Please design the roof of a small camera quadcopter, which carries the battery. Datum: rotor centre, x left, y aft, mm.

It sits on eight standoffs with M2 threads at (±12.5, −68), (±10, −46.5), (±10, −9.5) and (±9.5, 34). The pack, up to 210 g, lies on top, on a 3 mm rubber pad that keeps it clear of the 2 mm screw heads. Two 15 mm straps pass under the plate, centred at y −28 and y 5.5, and the front one must not wander. A hard landing multiplies the pack's weight by eight.

At full tilt the camera's 14 mm lens rises 2 mm above the plate's underside, between y −64 and −70 on the centre line. Two 2.2 mm battery leads, 5.2 mm wide together in their sleeve, come aft along the underside and turn up behind y 28. A tug on their plug must not reach the solder joints at their other end. Pilots also tie a small action camera to the front.

Yearly need: 1,500. Keep it light.

The pack's landing load is 0.21 × 9.81 × 8 = 16.5 N. At the middle of the longest span between standoffs, 43.5 mm, it would bend the plate with 179 N·mm. If only 7 mm of width were left beside the windows, 1.5 mm sheet would see 179 / 2.6 = 69 MPa, and 6061-T6 yields near 275. So 1.5 mm is enough, milled and black anodised.

The rest is outline:
- The nose is notched back to y −59, so the lens can rise.
- The plate narrows to 20.6 mm under the front strap, with wider shoulders before and behind that keep it in place. It has a second waist for the rear strap.
- The tail has an open notch where the leads turn up. Just ahead of it, two slots with a 5 mm web between them take a cable tie, which holds the leads to the plate.
- Four 7 × 2 mm slots at the front take the action camera's ties.

The remaining windows only save mass.

CAD program (CadQuery, mm):

```python
"""Top plate."""

import math

import cadquery as cq

SIDES = (1, -1)
M2_CLEAR = 2.2
TOP_T = 1.5
NOSE_POST, FRONT_POST, MID_POST, TAIL_POST = (12.5, -68), (10, -46.5), (10, -9.5), (9.5, 34)
TOP_HALF = [(7, -59, 3), (9.7, -71, 2.2), (15.3, -71, 2.9), (14.5, -44, 8), (10.3, -36, 6), (10.3, -19, 6), (13, -12, 4), (13, -7, 4),
            (9.5, -2, 6), (8.7, 24, 15), (12.3, 32, 4), (12.3, 37, 2.7), (6.3, 37, 2), (3.5, 28, 1.5)]  # the battery leads rise in the notch at the tail
TOP_FRONT_WINDOW, TOP_REAR_WINDOW = [(0.6, -36.5, 1.1), (7.7, -39, 1.1), (7.7, -29, 1.1)], [(0, 3, 1.1), (5.5, 13.5, 1.1), (-5.5, 13.5, 1.1)]
BATTERY_LEAD_D = 2.2
CHAFE_T = 0.4
TIE_Y = 24.2
TIE_W = 2.5
TIE_T = 1
CHAFE_W = 2 * (BATTERY_LEAD_D + CHAFE_T)


def both(*points):
    """The points with their mirror images across the centre line."""
    return [(side * x, y) for x, y in points for side in SIDES]


def whole(half):
    return half + [(-x, y, r) for x, y, r in reversed(half)]


def outline(corners):
    """A closed wire through corners (x, y, radius)."""
    points = [cq.Vector(x, y, 0) for x, y, _ in corners]
    wire = cq.Workplane("XY")
    for i, (x, y, r) in enumerate(corners):
        corner = points[i]
        back = (points[i - 1] - corner).normalized()
        ahead = (points[(i + 1) % len(points)] - corner).normalized()
        half_angle = back.getAngle(ahead) / 2
        setback = r / math.tan(half_angle)
        start = corner + back * setback
        middle = corner + (back + ahead).normalized() * (r / math.sin(half_angle) - r)
        end = corner + ahead * setback
        wire = wire.lineTo(start.x, start.y) if i else wire.moveTo(start.x, start.y)
        wire = wire.threePointArc((middle.x, middle.y), (end.x, end.y))
    return wire.close()


plate = outline(whole(TOP_HALF)).extrude(TOP_T)

# tie slots for an action camera
plate = plate.pushPoints(both((11.3, -58), (3, -45))).slot2D(7, 2, 90).cutBlind(TOP_T)

for side in SIDES:
    plate = plate.cut(outline([(side * x, y, r) for x, y, r in TOP_FRONT_WINDOW]).extrude(TOP_T))
plate = plate.cut(outline(TOP_REAR_WINDOW).extrude(TOP_T))

plate = (
    plate
    .pushPoints(both((4.7, -16.5))).slot2D(11, 4, 90).cutBlind(TOP_T)  # under the pad
    .pushPoints([(0, -3)]).slot2D(11, 5).cutBlind(TOP_T)  # under the pad
    .pushPoints([(0, 18.2)]).slot2D(10, 3.6).cutBlind(TOP_T)
    .pushPoints(both((CHAFE_W / 2 + TIE_T - 0.1, TIE_Y))).slot2D(TIE_W + 2, 2, 90).cutBlind(TOP_T)  # for the tie round the battery leads
    .pushPoints(both(NOSE_POST, FRONT_POST, MID_POST, TAIL_POST)).circle(M2_CLEAR / 2).cutBlind(TOP_T)
)

result = plate
```
